- Job: clamp the inner ring of a crossed roller bearing on a robot joint's steel output flange, whatever the bearing's exact width.
- Datum z = 0: the bearing's front face. The inner ring is 25 in the bore and 30 outside.
- Flange: external thread M25 × 0.5 up to z 1.8, then 22 mm across. Fitting is from that end.
- Fixed parts close by: a lock ring with a 31.6 bore, z 0 to 1.6, and a shaft seal from z 2.2. This part turns with the flange and must touch neither.
- The load tilts the flange with up to 3.2 N m, reversing at every swing. The clamp may not work loose.
- Runs in grease at 100 rpm. 1,000 a year.

A tilt of 3.2 N m across the 25 mm thread pulls with about 3.2 / 0.025 = 128 N on one side. That is little for 1.8 mm of thread, 3.6 pitches, so room and squareness settle the shape rather than strength.

The nut is turned from 42CrMo4 and blackened. The clamping face is cut together with the thread, so it presses evenly on the bearing ring. At 29.6 across it covers nearly the whole 30 mm ring and stays 1 mm clear of the fixed lock ring. At 1.8 thick it ends 0.4 short of the seal.

Flats for a spanner would not fit in that gap, so four round-bottomed slots, 2.4 wide and 1 deep, take a pronged key from the front. They leave 1.3 mm of metal over the thread. Thread lock keeps the nut set against the reversing load.

The part in CadQuery (millimetres):

```python
"""Ring nut. Clamps the main bearing's inner ring, and is set with thread lock"""

import cadquery as cq

EDGE = 0.2                                   # broken edges and seams
MAIN_BEARING = (25, 36, 5, 30, 31)           # crossed roller
NUT_T, NUT_D = 1.8, 29.6                     # M25 x 0.5
NUT_SLOT_N, NUT_SLOT_W, NUT_SLOT_DEPTH = 4, 2.5, 1

nut = (
    cq.Workplane("XY")
    .circle(NUT_D / 2)
    .circle(MAIN_BEARING[0] / 2)
    .extrude(NUT_T)
    .faces("<Z")
    .edges(cq.selectors.RadiusNthSelector(-1))
    .chamfer(EDGE)
)

slots = (
    cq.Workplane("XY")
    .polarArray(NUT_D / 2 - NUT_SLOT_DEPTH + NUT_SLOT_W / 2, 0, 360, NUT_SLOT_N)
    .circle(NUT_SLOT_W / 2)
    .extrude(NUT_T)
)

result = nut.cut(slots)
```
